- Locks a drill press's depth ring to the feed hub at any angle, and frees it when a wing screw is slackened.
- Datum: the hub's axis.
- Hub: a 39.9 mm drum with a V-groove all round, 9 mm wide at the mouth, 5.5 mm deep, each flank sloped 10 degrees.
- Ring: a pocket 24.15 mm wide with a flat back 21 mm from the axis, and 2.15 mm radii in the corners. Along the axis it leaves 5 mm on one side of the groove's middle and 8 mm on the other.
- An M8 screw with a flat tip presses inward through the pocket's back, midway across its width and in line with the groove's middle, tightened by fingers to about 1.5 N m.
- Must resist 14.3 N m between ring and hub.
- Groove and shoe are kept free of oil; take friction as 0.15.
- 5,000 a year.

Finger torque has to hold 14.3 N m, so the shoe works as a wedge. Its two flanks match the groove's 10 degrees and multiply the grip by up to 1 / sin 10° = 5.8 over a flat pad. I estimate about 15 N m of hold, which is close and must be tested first. The slope, tan 10° = 0.18, stays above the friction of 0.15, so the shoe lets go when the screw does.

The nose goes 4.5 mm into the groove and stays 1 mm off its root, which keeps all the force on the flanks. At 24 mm wide, each flank bears on about 115 mm². For 15 N m the pressure is 15,000 / (0.15 × 17.7) / 230 = 25 MPa.

The back is flat for the screw and leaves 0.5 mm in the pocket for release.

Sintered steel suits this small shape: the die gives the outline with its curved nose, two punches form the flanks, and 5,000 a year pay for the tool.

The model, in build123d:

```python
"""Depth shoe. Origin on the hub's axis. It bears on both flanks of the V-groove and stays clear of its root; its back lies in the ring's pocket."""

import math
from build123d import *

PLAY = 0.05  # off the shaft, in a running fit
RING_D = 56
DRUM_D = 40
DRUM_R = DRUM_D / 2 - PLAY
WEDGE_W, WEDGE_DEEP, WEDGE_FLANK = 9, 5.5, 10  # a V-groove round the drum: 1.5 N m on the wing screw wedges the shoe in it, and holds 15 N m at any depth
SHOE_W = 24
SHOE_TOE = 11.5
SHOE_BACK = 20.5
SHOE_DEEP = WEDGE_DEEP - 1
SHOE_R = 2


def tan(angle):
    return math.tan(math.radians(angle))


def outline(corners, plane=Plane.XY, grow=0):
    """A closed sketch through corners (u, v) or (u, v, radius), grown all round if asked."""
    points, ends = [Vector(c[0], c[1]) for c in corners], []
    for k, corner in enumerate(corners):
        p = points[k]
        a, b = (points[k - 1] - p).normalized(), (points[(k + 1) % len(points)] - p).normalized()
        if len(corner) == 2:
            ends.append((p, None, p))
        else:
            r, half = corner[2], math.acos(a.dot(b)) / 2
            ends.append((p + a * (r / math.tan(half)), p + (a + b).normalized() * (r / math.sin(half) - r), p + b * (r / math.tan(half))))
    with BuildSketch(plane) as sketch:
        with BuildLine():
            for (start, middle, end), following in zip(ends, ends[1:] + ends[:1]):
                if middle is not None:
                    ThreePointArc(start, middle, end)
                if (following[0] - end).length > 1e-5:
                    Line(end, following[0])
        make_face()
        if grow:
            offset(amount=grow, kind=Kind.INTERSECTION)
    return sketch.sketch


def prism(corners, plane, length, taper=0, mode=Mode.ADD, grow=0, both=False):
    """Extrudes an outline along its plane's normal, or against it if the length is negative."""
    return extrude(outline(corners, plane, grow), abs(length), dir=plane.z_dir * math.copysign(1, length), taper=taper, both=both, mode=mode)


def wedge(deep):
    """The flanks of the hub's V-groove, from its mouth down to deep and up again, as (r, z) about its middle."""
    mouth, root = WEDGE_W / 2, WEDGE_W / 2 - deep * tan(WEDGE_FLANK)
    return [(DRUM_R, -mouth), (DRUM_R - deep, -root), (DRUM_R - deep, root), (DRUM_R, mouth)]


half, rim = SHOE_W / 2, RING_D / 2
with BuildPart() as shoe:
    prism([(SHOE_TOE, -half, 0.5), (SHOE_BACK, -half, SHOE_R), (SHOE_BACK, half, SHOE_R), (SHOE_TOE, half, 0.5)], Plane.XY, WEDGE_W, both=True)
    section = outline([(rim, -WEDGE_W / 2), *wedge(SHOE_DEEP), (rim, WEDGE_W / 2)], Plane.XZ.rotated((0, 0, -90)))
    revolve(section, Axis.Z, 180, mode=Mode.INTERSECT)

result = shoe.part
```
